This housing joins a robot's shoulder joint to its upper arm, square to each other. Datum: where the joint axis crosses the arm's centre line.

Joint unit: its flange, 112 across, seats 62 mm from the datum. It has a 91 pilot and eight M4 screws on a 99 circle that stand out by 10.5. Behind the flange it reaches 103 mm back, nowhere wider than the pilot.

Arm: a spigot 88 across and 16.2 long enters, and its collar seats 110 mm from the datum. It has eight radial M5 threads, 8.25 inside that seat. A plastic band 1.5 thick and 30 wide will cover those screws flush.

Opposite the joint's flange, a cap 110 across closes the housing. It leans 18° away from the arm, with its centre 50 up and 4 back, on four M2.5 screws. Cables pass from unit to arm.

The joint holds 102 N m, with peaks of 176. 150 a year, visible, white.

A hollow corner with two precise seats suits a casting. At 150 a year that means sand: A356 with a cored inside, milled only at the seats, then painted.

The body swells from 112 at the joint to 118 at the arm's centre line, with walls of about 4.5. The joint's pilot bore keeps about 15 mm of length before the core widens behind it. The M4 threads are 11.7 deep, more than the 10.5 that stands out.

The arm's port tapers to 103. Its 88 socket is 16.5 deep, so the spigot seats on its collar and not on the floor. Eight countersunk holes sit in the band's recess, where 6 mm of wall takes the heads.

The taper ends where the recess begins, 80 mm from the datum, and the port runs straight from there, so the band lies flush. A taper that reached 103 only at the port's face would still be 106 at that edge, and the housing would stand 1.5 proud of the band. Ending it early leaves 6 mm of wall beside the recess.

This port is long, so it is bored out to 91 behind the socket to save weight. The thinnest ring, 100 outside and 91 inside, sees 176 N m / 30,850 mm³ = 6 MPa. A blend of 8 joins port and body.

The model, in FreeCAD:

```python
"""Shoulder barrel."""

import math

import FreeCAD as App
import Part
from FreeCAD import Vector

CLEAR = {5: 5.5}  # clearance holes
PITCH = {2.5: 0.45, 4: 0.7}
SUNK = 2.24  # a countersunk head, in screw diameters
LEAD = 0.5  # lead-in chamfers
JOINT_GAP = 0.5

# the large joint
od, flange, pilot = 112, 24, 91
bolt, bolt_circle, bolt_length = 4, 99, 30
spigot, spigot_length = 88, 17
radial_screw = 5
z_clamp = JOINT_GAP + bolt

BOLTS = 8
BOLT_START = 0
RADIAL_START = 22.5
CAP_SLANT = 18
CAP_SCREW = 2.5
CAP_THREAD = 4.5
CAP_SCREW_ANGLES = (50, 130, 230, 310)
CAP_SCREW_IN = 5.5
BARREL_WALL = 4.5
BAND_THICK = 1.5

# the shoulder barrel
waist, cap, rim, shift = 59, 55, 50, 4
root, neck, port, band, blend = 57, 51.5, 110, 30, 8
front = 86 - flange  # how far the barrel's front face lies from the port's axis

X, Y, Z = Vector(1, 0, 0), Vector(0, 1, 0), Vector(0, 0, 1)


def polar(radius, count, start=0):
    """Places on a bolt circle."""
    return [(radius * math.cos(a), radius * math.sin(a)) for a in (math.radians(start + k * 360 / count) for k in range(count))]


def tan(degrees):
    return math.tan(math.radians(degrees))


def at(x, y, z, axis=Z, angle=0):
    return App.Placement(Vector(x, y, z), App.Rotation(axis, angle))


def placed(shape, placement):
    return shape.transformed(placement.toMatrix())


def turned(*points):
    """A solid of revolution about Z, through (radius, z)."""
    outline = [Vector(r, 0, z) for r, z in points]
    face = Part.Face(Part.makePolygon(outline + outline[:1]))
    return face.revolve(Vector(0, 0, 0), Z, 360)


def blind_depth(d, thread):
    """How deep the tap drill's full diameter goes."""
    return thread + 3 * PITCH[d]


def tapped(d, thread):
    """A tapped hole that runs down from z = 0."""
    core, deep = (d - PITCH[d]) / 2, blind_depth(d, thread)
    return turned((0, 0), (d / 2, 0), (d / 2, -thread), (core, -thread), (core, -deep), (0, -deep - core * tan(20)))


def countersunk(d, deep):
    """A countersunk clearance hole that runs down from z = 0."""
    head, shank = SUNK * d / 2, CLEAR[d] / 2
    return turned((0, 2), (head, 2), (head, 0), (shank, shank - head), (shank, -deep), (0, -deep))


def circle_on(placement, radius):
    return placed(Part.Wire(Part.makeCircle(radius)), placement)


cap_plane = at(-shift, 0, rim, Y, -CAP_SLANT)
port_face = at(port, 0, 0, Y, 90)  # the port's face, with z pointing out of it
socket_depth = spigot_length - JOINT_GAP
radial_height = socket_depth / 2  # the radial screws stand this far inside the face of a port
port_bore = (spigot - 9) / 2
bolt_thread = bolt_length - (flange - z_clamp) + 1.2


def barrel_skin():
    """A barrel and its port as one smooth body."""
    mouth = od / 2
    sections = [
        (at(0, 0, -front), mouth),
        (at(0, 0, -0.7 * front), (3 * mouth + waist) / 4),
        (at(0, 0, 0), waist),
        (cap_plane, cap),
    ]
    half_turn = at(0, 0, 0, Z, 180)
    skin = Part.makeLoft([circle_on(plane * half_turn, r) for plane, r in sections], True, False, False, 8)
    skin = skin.fuse(placed(Part.makeCone(root, neck, port - band), at(0, 0, 0, Y, 90)))
    # straight from the recess's edge, so that the band lies flush
    skin = skin.fuse(placed(Part.makeCylinder(neck, band), at(port - band, 0, 0, Y, 90)))
    curved = [f for f in skin.Faces if not isinstance(f.Surface, Part.Plane)]
    one, other = sorted(curved, key=lambda f: -f.Area)[:2]
    skin = skin.makeFillet(blend, [e for e in one.Edges if any(e.isSame(o) for o in other.Edges)])
    above = Part.makeBox(300, 300, 100, Vector(-150, -150, 0))
    return skin.cut(placed(above, cap_plane))


def barrel_room():
    """The cored hollow, without the seats."""
    cavity, mouth, throat = waist - BARREL_WALL, pilot / 2 - 2, cap - CAP_SCREW_IN - 4
    behind_seat = (min(cavity, od / 2 - BARREL_WALL), 20 - front)
    room = turned((0, -front - 1), (mouth, -front - 1), (mouth, -front + 14), behind_seat, (cavity, -5), (0, -5))
    upper = Part.makeLoft([
        circle_on(at(0, 0, -5), cavity),
        circle_on(cap_plane * at(0, 0, -9), throat),
        circle_on(cap_plane * at(0, 0, 1), throat),
    ], True, True)
    # its long port is lightened behind the socket
    bore = turned((0, -port), (neck - 6, -port), (neck - 6, -30), (port_bore, -21), (port_bore, 1), (0, 1))
    return room.fuse(upper).fuse(placed(bore, port_face))


casting = barrel_skin().cut(barrel_room())

# the port's socket: the spigot's seat, the band's recess and the radial screws' holes
recess = neck - BAND_THICK
seat = turned((0, 1), (spigot / 2 + LEAD, 1), (spigot / 2 + LEAD, 0), (spigot / 2, -LEAD), (spigot / 2, -socket_depth), (0, -socket_depth))
casting = casting.cut(placed(seat, port_face))
band_ring = turned((recess, -band), (neck + 12, -band), (neck + 12, 1), (recess, 1))
casting = casting.cut(placed(band_ring, port_face))
for k in range(BOLTS):
    outward = at(0, 0, 0, Z, RADIAL_START + k * 360 / BOLTS) * at(recess - 0.1, 0, -radial_height, Y, 90) * at(0, 0, 0, Z, 90)
    casting = casting.cut(placed(countersunk(radial_screw, recess - spigot / 2 + 1), port_face * outward))

# the cartridge's seat and bolts
casting = casting.cut(turned((0, -front), (pilot / 2 + LEAD, -front), (pilot / 2, LEAD - front), (pilot / 2, 20 - front), (0, 20 - front)))
for x, y in polar(bolt_circle / 2, BOLTS, BOLT_START):
    casting = casting.cut(placed(tapped(bolt, bolt_thread), at(x, y, -front, X, 180)))

# the cap's screws
for angle in CAP_SCREW_ANGLES:
    x, y = polar(cap - CAP_SCREW_IN, 1, angle)[0]
    casting = casting.cut(placed(tapped(CAP_SCREW, CAP_THREAD), cap_plane * at(x, y, 0)))

result = casting
Part.show(result)
```
